The turret of a demolition robot needs at least 400 kg hung on its tail, and the oil cooler has to blow out through it. Heights are from the floor, widths from the machine's middle. The turret's rear face is 1,500 mm wide, from 715 to 1,658 mm high. M12 screws come through it at ±728 mm, 800, 1,200 and 1,450 high, and at ±430, 1,636 high. Two 16 mm dowels stand 30 mm out at ±728, 1,000 high. The cooler projects 80 mm, is 450 wide and spans 1,000 to 1,590; its fan's shroud is 394 mm across inside. The tail may add 200 mm to the turret's length. It hits walls now and then. 40 a year.

Mass is the purpose and the shape is a thick shell, so cast iron in a sand mould suits it; one pattern serves all 40. I make it 160 mm deep with 38 mm walls. The back is about 47 million mm³ and the sides some 16 more after rounding, or roughly 450 kg.

The hollow is 122 mm deep and clears the cooler by 42 mm. Seven slots let the air out. They taper from 540 × 40 mm inside to 536 × 36 at the back, which leaves 0.133 m² in all, against 0.122 for the shroud's circle. Two degrees of draft let the pattern leave the sand, and 120 mm rounds on the back's top and sides glance off walls.

Nobody can hold this weight while finding a screw. An M20 thread in the rounded top, over the centre of mass, takes a hoist ring, and 16.5 mm holes slide over the dowels first. On the bare round the ring would have no flat to seat on: under a 60 mm collar the round falls away by 3.8 mm, and the slanting pull would bend the ring's screw. So the thread's mouth is spot-faced square to the thread, 65 mm across and 5 deep. That gives the collar 2.5 mm of play all round, and leaves 33 mm of thread in the wall. The eight M12 threads are 24 mm deep, near the middle of the walls.

The part in build123d (millimetres):

```python
"""Rear weight."""

import math
from collections import namedtuple
from build123d import *

Tap = namedtuple("Tap", "d mouth into depth blind")
Y = Vector(0, 1, 0)
Z = Vector(0, 0, 1)


def taps(d, mouths, into, depth, blind=False):
    return [Tap(d, Vector(mouth), Vector(into), depth, blind) for mouth in mouths]


def grid(xs, ys, *z):
    return [(x, y, *z) for x in xs for y in ys]


def both(value, about=0):
    return about - value, about + value


def bearing(a, b):
    return math.degrees(math.atan2(b[1] - a[1], b[0] - a[0]))


PITCH = {3: 0.5, 5: 0.8, 6: 1, 8: 1.25, 10: 1.5, 12: 1.75, 14: 1.5, 16: 2, 20: 2.5, 22: 1.5, 27: 2, 50: 1.5}
CORE = {3: 2.5, 5: 4.2, 6: 5, 8: 6.8, 10: 8.5, 12: 10.2, 14: 12.5, 16: 14, 20: 17.5, 22: 20.5, 27: 25}
DECK_Z = 740
DECK_T = 25
TURRET_HALF = 750
TURRET_TOP = 1658
SHOULDER_R = 135
WEIGHT_DEPTH, WEIGHT_WALL, WEIGHT_DRAFT, WEIGHT_R, GRILLE_Z, GRILLE = 160, 38, 2, 120, [1030 + 72 * k for k in range(7)], (540, 40)
WEIGHT_HOLES = [*grid(both(728), (800, 1200, 1450)), *grid(both(430), [TURRET_TOP - 22])]
WEIGHT_TAPS = taps(12, [(*at, 0) for at in WEIGHT_HOLES], Z, 24, True)
DOWEL = 16
DOWEL_PLAY = 0.5
DOWEL_DEPTH = 32
WEIGHT_DOWELS = grid(both(728), [1000])
LIFT_OUT = Y.rotate(Axis.X, 30)  # an M20 for a hoist ring, in the rounded top and over the centre of mass
LIFT_FACE_D, LIFT_FACE_DEPTH = 65, 5  # spot face that seats the ring's 60 collar; the thread starts on it
LIFT_AT = Vector(0, TURRET_TOP - (WEIGHT_DEPTH - WEIGHT_R) * math.tan(math.radians(WEIGHT_DRAFT)) - WEIGHT_R / math.cos(math.radians(WEIGHT_DRAFT)),
                 WEIGHT_DEPTH - WEIGHT_R) + LIFT_OUT * (WEIGHT_R - LIFT_FACE_DEPTH)
WEIGHT_LIFT_TAPS = taps(20, [LIFT_AT], -LIFT_OUT, WEIGHT_WALL - LIFT_FACE_DEPTH + 2)


def path(points, closed=True):
    """Lines through points (x, y), with rounded corners (x, y, r) and lobes."""
    spots = [(Vector(*p[:2]), *(*p, 0, 0)[2:4]) for p in points]
    runs = []
    for (a, _, ra), (b, _, rb) in zip(spots, spots[1:] + spots[:closed]):
        heading = math.radians(bearing(tuple(a), tuple(b))) - math.asin((rb - ra) / (b - a).length)
        way, right = Vector(math.cos(heading), math.sin(heading)), Vector(math.sin(heading), -math.cos(heading))
        runs.append([a + right * ra, b + right * rb, way])
    corners = list(zip(runs, runs[1:] + runs[:closed], spots[1:] + spots[:closed]))
    for before, after, (_, r, _) in corners:
        back = r * math.tan(math.radians(before[2].get_angle(after[2])) / 2)
        before[1], after[0] = before[1] - before[2] * back, after[0] + after[2] * back
    arcs = [Edge.make_tangent_arc(before[1], before[2], after[0]) for before, after, (_, r, big) in corners if r or big]
    return Wire([Edge.make_line(a, b) for a, b, _ in runs] + arcs)


def outline(points, mode=Mode.ADD):
    add(Face(path(points)), mode=mode)


def studs(d, starts, way, mode=Mode.ADD):
    add([Solid.make_cylinder(d / 2, Vector(way).length, Plane(Vector(start), z_dir=way)) for start in starts], mode=mode)


def bore(d, starts, way):
    studs(d, starts, way, Mode.SUBTRACT)


def tap(*groups):
    """Tapped holes at their major diameter; a blind one is drilled three pitches deeper."""
    cutters = []
    for hole in (hole for group in groups for hole in group):
        plane = Plane(hole.mouth, z_dir=hole.into)
        cutters.append(Solid.make_cylinder(hole.d / 2, hole.depth, plane))
        if hole.blind:
            cutters.append(Solid.make_cylinder(CORE[hole.d] / 2, 3 * PITCH[hole.d], plane.offset(hole.depth)))
    add(cutters, mode=Mode.SUBTRACT)


def weight_body(inset, depth):
    """The rear end's outer body, or its hollow; y is the height from the floor, and z runs back from the turret's rear face."""
    half, low, top = TURRET_HALF - inset, DECK_Z - DECK_T + inset, TURRET_TOP - inset
    with BuildPart() as part:
        with BuildSketch():
            outline([(-half, low), (half, low), (half, top, SHOULDER_R - inset), (-half, top, SHOULDER_R - inset)])
        extrude(amount=depth, taper=WEIGHT_DRAFT)
        fillet(part.faces().sort_by(Axis.Z)[-1].edges().sort_by(Axis.Y)[1:], WEIGHT_R - inset)
        chin = part.faces().filter_by(GeomType.PLANE).sort_by(Axis.Y)[0]
        fillet(chin.edges().sort_by(Axis.Z)[1:], 12 if inset else 30)
    return part.part


def weight_core():
    with BuildPart() as part:
        add(weight_body(WEIGHT_WALL, WEIGHT_DEPTH - WEIGHT_WALL))
        with BuildSketch(Plane.XY.offset(WEIGHT_DEPTH - WEIGHT_WALL)):
            with Locations(*grid([0], GRILLE_Z)):
                SlotOverall(*GRILLE)
        extrude(amount=WEIGHT_WALL, taper=3)
    return part.part


with BuildPart() as part:
    add(weight_body(0, WEIGHT_DEPTH))
    add(weight_core(), mode=Mode.SUBTRACT)
    bore(DOWEL + DOWEL_PLAY, WEIGHT_DOWELS, DOWEL_DEPTH * Z)
    bore(LIFT_FACE_D, [LIFT_AT], LIFT_OUT * (2 * LIFT_FACE_DEPTH))
    tap(WEIGHT_TAPS, WEIGHT_LIFT_TAPS)

result = part.part
```
